- Holds a servo motor in line with a ball screw, and carries the carriage's end buffers.
- Datum: the motor's mounting face (x = 0, screw toward −x) and its axis, 26.5 above the base's seat.
- Motor: 60 square, pilot 50 × 3, four M5 on a 70 circle through a 6 mm flange; peak torque 1.91 N m.
- Coupling: 34 in diameter, x −45 to −7.
- Buffers with 8 mm M4 studs: on a face at x −38, y ±28, 18 above the axis.
- A bearing housing's foot, 40 wide, reaches to x −47.
- Guide blocks come to x −57 when the buffers are fully pressed; the carriage above them stays 10 above the axis.
- The seat ends at x −12; behind it a bay drops to 31 below the axis.
- Cover: ribs 72 apart, skin 31.5 above the axis at the sides.
- Blow: 5.2 kN toward the motor.
- 600 a year; fixed from above.

Motor and stops share one block of milled 6061-T6: a 12 mm plate for the motor, and two cheeks that run forward from it.

Each cheek is 14 mm thick and centred on y ±28, directly behind its buffer. The 42 mm between them clears both the coupling and the bearing housing's foot.

The blow lifts the front. So low feet run on under the buffers to x −56, 1 mm short of the guide blocks. The front M5 screws there are 38.5 mm from the sole's rear edge, and each takes 5,200 × 44.5 / 38.5 / 2 = 3.0 kN. The rear pair goes down through deep counterbores in the cheeks. Two 6 mm dowels take the sliding force.

The pilot seat is 50 mm, 4 mm deep, so a 3 mm pilot doesn't bottom. It is placed from the sole and dowel holes, which lines the motor up with the screw. Behind it a 40 mm bore lets the coupling reach into the plate.

CAD program (build123d, mm):

```python
"""Motor bracket.

The solid has x = 0 on the motor's mounting face and z = 0 on the base's underside, 36 below the axis and 9.5 below the seat.
CARRIAGE_X, FIXED_X and the _X places worked out from them are measured from the base's far end from the motor.
"""

from math import cos, radians
from build123d import *

OVERTRAVEL = 10
CARRIAGE_X = 836  # middle of the carriage at the motor end of its stroke
AXIS_Z = 36  # screw and motor
PITCH = {2: 0.4, 3: 0.5, 4: 0.7, 5: 0.8, 6: 1}
CLEARANCE = {2: 2.4, 3: 3.4, 4: 4.5, 5: 5.5, 6: 6.6}
COUNTERBORE = {4: 7.5, 5: 9.5}
PULL_SLIP_D = 6.02
LEAD_IN = 0.5
HEIGHT = 75
PAD_Z = 9.5
CARRIAGE_L = 144
DRIVE_L = 15
FIXED_X = 895
FIXED_SEAT = 18
COLLAR_L = 7
LOCKNUT_L = 12
BUFFER_L = 25
BUFFER_Y = 28
BUFFER_Z = 54
BUFFER_THREAD = 10
STOP_TOP_Z = 62
MOTOR_W = 60
PILOT_D = 50
MOTOR_PCD = 70
SHAFT_L = 30
PILOT_DEPTH, MOTOR_THREAD = 4, 7.5
SHAFT_GAP = 3
BRACKET_W, BRACKET_T, BRACKET_CORNER, CHEEK_T, BRACKET_BORE = 70, 12, 7, 14, 40
BRACKET_L, BRACKET_SCREWS, BRACKET_DOWEL_X, BRACKET_HEAD_Z = 56, (-50.5, -19), -42.5, 22  # from the motor face
FAR_STOP_X = CARRIAGE_X + CARRIAGE_L / 2 + OVERTRAVEL + BUFFER_L
LOCKNUT_X = FIXED_X + FIXED_SEAT + COLLAR_L
SCREW_END_X = LOCKNUT_X + LOCKNUT_L + 1 + DRIVE_L
MOTOR_X = SCREW_END_X + SHAFT_GAP + SHAFT_L
CHEEK_L = MOTOR_X - FAR_STOP_X


def row(middle, pitch, count):
    return [middle + (i - (count - 1) / 2) * pitch for i in range(count)]


def both_sides(xs, y):
    return [(x, side * y) for side in (1, -1) for x in xs]


def square(pitch, z=0):
    """Four (y, z) places about a centre at height z."""
    return [(y, z + dz) for dz in row(0, pitch, 2) for y in row(0, pitch, 2)]


CHEEK_HOLES, CHEEK_DOWELS = (both_sides(xs, (BRACKET_W - CHEEK_T) / 2) for xs in (BRACKET_SCREWS, [BRACKET_DOWEL_X]))
CHEEK_COUNTERBORES = [(x, y) for x, y in CHEEK_HOLES if x > -CHEEK_L]
MOTOR_SQUARE = MOTOR_PCD * cos(radians(45))
BUFFERS = [(BUFFER_Y, BUFFER_Z), (-BUFFER_Y, BUFFER_Z)]
FROM_START = (Align.MIN, Align.CENTER, Align.MIN)
HANGING = (Align.CENTER, Align.CENTER, Align.MAX)
ALONG_X = (1, 0, 0)
AGAINST_X = (-1, 0, 0)
ALONG_Y = (0, 1, 0)
UP = (0, 0, 1)


def outline(corners, plane=Plane.YZ):
    """A face through corners (u, v), or (u, v, radius) where they are rounded."""
    points = [corner[:2] for corner in corners]
    clockwise = sum(a[0] * b[1] - a[1] * b[0] for a, b in zip(points, points[1:] + points[:1])) < 0
    with BuildSketch(plane) as face:
        Polygon(*(points[::-1] if clockwise else points), align=None)
        for u, v, *radius in corners:
            if radius:
                fillet(face.vertices().sort_by_distance((u, v, 0))[0], radius[0])
    return face.sketch


def mirrored(half):
    return [(-u, *rest) for u, *rest in reversed(half)]


def on_top(places, z, way=UP):
    """Planes on a level face at the (x, y) places; way points out of the metal."""
    return [Plane((x, y, z), z_dir=way) for x, y in places]


def on_end(places, x, way=ALONG_X):
    """Planes on an end face at the (y, z) places; way points out of the metal."""
    return [Plane((x, y, z), x_dir=ALONG_Y, z_dir=way) for y, z in places]


def holes(planes, d, depth):
    with Locations(*planes):
        Cylinder(d / 2, depth, align=HANGING, mode=Mode.SUBTRACT)


def drilled_depth(size, thread):
    return thread + 3 * PITCH[size]


def tapped_holes(planes, size, thread):
    holes(planes, size, thread)
    holes(planes, size - PITCH[size], drilled_depth(size, thread))


def lead_in(planes, d):
    with Locations(*planes):
        Cone(d / 2, d / 2 + LEAD_IN, LEAD_IN, align=HANGING, mode=Mode.SUBTRACT)


def motor_bracket_section():
    top = AXIS_Z + MOTOR_W / 2
    half = [(BRACKET_W / 2, AXIS_Z - MOTOR_W / 2), (BRACKET_W / 2, top - BRACKET_CORNER), (BRACKET_W / 2 - BRACKET_CORNER, top)]
    return outline(half + mirrored(half))


with BuildPart() as bracket:
    extrude(motor_bracket_section(), BRACKET_L, dir=AGAINST_X)
    with Locations((-BRACKET_L, 0, 0)):  # leaves two cheeks in front of the plate
        Box(BRACKET_L - BRACKET_T, BRACKET_W - 2 * CHEEK_T, HEIGHT, align=FROM_START, mode=Mode.SUBTRACT)
        Box(BRACKET_L - BRACKET_T, BRACKET_W, PAD_Z, align=FROM_START, mode=Mode.SUBTRACT)
    for length, z in ((BRACKET_L - BRACKET_T, STOP_TOP_Z), (BRACKET_L - CHEEK_L, BRACKET_HEAD_Z)):  # their tops, and their feet under the buffers
        with Locations((-BRACKET_L, 0, z)):
            Box(length, BRACKET_W, HEIGHT, align=FROM_START, mode=Mode.SUBTRACT)
    seat = on_end([(0, AXIS_Z)], 0)
    holes(seat, PILOT_D, PILOT_DEPTH)
    holes(seat, BRACKET_BORE, BRACKET_T)
    lead_in(seat, PILOT_D)
    tapped_holes(on_end(square(MOTOR_SQUARE, AXIS_Z), 0), 5, MOTOR_THREAD)
    tapped_holes(on_end(BUFFERS, -CHEEK_L, AGAINST_X), 4, BUFFER_THREAD)
    holes(on_top(CHEEK_COUNTERBORES, STOP_TOP_Z), COUNTERBORE[5], STOP_TOP_Z - BRACKET_HEAD_Z)
    holes(on_top(CHEEK_HOLES, BRACKET_HEAD_Z), CLEARANCE[5], BRACKET_HEAD_Z - PAD_Z)
    holes(on_top(CHEEK_DOWELS, BRACKET_HEAD_Z), PULL_SLIP_D, BRACKET_HEAD_Z - PAD_Z)

result = bracket.part
```
